- Keeps slack cord from jumping off a small winch drum. Two stand beside each drum.
- The drum's flanges are 44 mm across, and the cord is 2 mm thick.
- Datum: the outer face of a 3 mm mounting plate. The drum's far flange ends 27.5 mm from it.
- The plate has M3 clearance holes 26 mm from the drum's axis, reached from its back.
- Nothing supports the far end, because the drum goes on from that side.
- If the cord catches, it may pull sideways with 50 N anywhere along the length.
- Dry indoor use. Four a year, for two winches.

The gap beside the flange has to be smaller than the cord. With its centre 26 mm from the drum's axis, a 6 mm rod leaves 26 − 22 − 3 = 1 mm, half the cord's thickness.

It is 27.5 mm long and ends flush with the far flange, so a loop cannot drop off either side of the drum.

The worst pull is 50 N at the free end, or 1.4 N m at the plate. The threaded root, 6 mm outside and 3 mm inside, has a section modulus of 19.9 mm³. The stress is 69 MPa, which suits 6061-T6.

I saw it from round rod, face it and tap one end M3, 11 mm deep in a 14 mm hole. A single screw from behind the plate holds it. The other end stays plain, since nothing is fixed there.

The model, in build123d:

```python
"""Drum guard. Spans both flanges of the drum."""

from build123d import *

PLATE = 3
CORE = 2.5
SPACER_D = 6
SPACER_THREAD = 11
SPACER_DRILLED = 14
DRUM_W = 20
DRUM_FLANGE_T = 2
DRUM_Z = 6.5
Z = Vector(0, 0, 1)
UP = (Align.CENTER, Align.CENTER, Align.MIN)


def frame(origin, z_dir, x_dir=None):
    return Plane(origin, x_dir, z_dir).location if x_dir else Plane(origin, z_dir=z_dir).location


def blind_hole(at, way, d, depth):
    with Locations(frame(at, way)):
        Cylinder(d / 2, depth, align=UP, mode=Mode.SUBTRACT)


def steps(*diameters):
    """Half the section of a stepped round piece, from (diameter, from z, to z)."""
    with BuildSketch(Plane.XZ) as sketch:
        for d, z0, z1 in diameters:
            with Locations((0, z0)):
                Rectangle(d / 2, z1 - z0, align=Align.MIN)
    return sketch.sketch


with BuildPart() as rod:
    revolve(steps((SPACER_D, 0, DRUM_Z + 2 * DRUM_FLANGE_T + DRUM_W - PLATE)), Axis.Z)
    blind_hole((0, 0, 0), Z, CORE, SPACER_DRILLED)
    blind_hole((0, 0, 0), Z, 3, SPACER_THREAD)

result = rod.part
```
